In each fork of a pallet truck a 20 mm pin carries the load roller's swinging carrier. The fork's sides are only 6 mm thick, and this part gives the pin more seat at each end.

Take the fork's centre plane as datum. The side's inner face is at 74 mm, and the carrier's bush flange ends at 61.5 and turns against whatever is there; it needs 0.5 mm of play. The pin's full diameter ends 2 mm inside the side's outer face. The side's lower edge is 18 mm below the pin's axis, and nothing may hang beneath it.

Each pin end brings 12 kN, mostly lengthwise. The pin must not turn or creep out: a 5 × 28 mm spring pin, driven in vertically, locks it at one of its ends. Floors are dusty. 800 a year, with no left and right if you can help it.

The gap settles the length: 74 − 61.5 − 0.5 = 12 mm. With the 4 mm that it reaches into the side, the pin then has 16 mm of seat, and 12,000 / (16 × 20) = 38 MPa instead of 150 in the side alone.

It is a plain ring turned from S355 bar, 34 mm across, and welded to the side. Its radius of 17 keeps it 1 mm above the side's lower edge. That leaves no room for a weld underneath, and a 4 mm fillet would also run 0.5 mm into the mouths of the spring pin's hole. So the ring is welded only in front and behind, with a 4 mm fillet 30 mm long on each side, and its top and bottom stay bare. Even the whole 12 kN gives these welds only 12,000 / (2 × 30 × 2.8) = 71 MPa in shear. The 20 mm bore is line-reamed after welding, together with the opposite one, because the weld heat moves both.

A 5 mm hole runs straight across at mid-length. The 28 mm spring pin lies wholly inside the 34 mm diameter, so nothing catches. All four rings get the hole, though only one end of each pin is locked. One drilling more is cheaper than two kinds of part at 800 a year.

The model, in OpenSCAD:

```openscad
// Pivot boss, with its bore as reamed after welding. Its axis is z, from one end at z = 0; in the fork, z lies across and y points up.

$fn = 96;

SHEET = 6;
PLATE = 12;
FORK_W = 160;
PIN_D = 20;
BUSH_WALL = 1.5;
END_PLAY = 0.5;
CARRIER_X = 48;
BOSS_D = 34;
BOSS_L = FORK_W / 2 - SHEET - CARRIER_X - PLATE - BUSH_WALL - END_PLAY;
SPRING_PIN_D = 5;  // nominal diameter: that of the drilled hole
eps = 0.01;

module sleeve(outside, bore, length) {
    difference() {
        cylinder(d = outside, h = length);
        translate([0, 0, -eps])
            cylinder(d = bore, h = length + 2 * eps);
    }
}

module pivot_boss() {
    difference() {
        sleeve(BOSS_D, PIN_D, BOSS_L);
        translate([0, 0, BOSS_L / 2])
            rotate([90, 0, 0])
                cylinder(d = SPRING_PIN_D, h = BOSS_D + 2 * eps, center = true);
    }
}

pivot_boss();
```
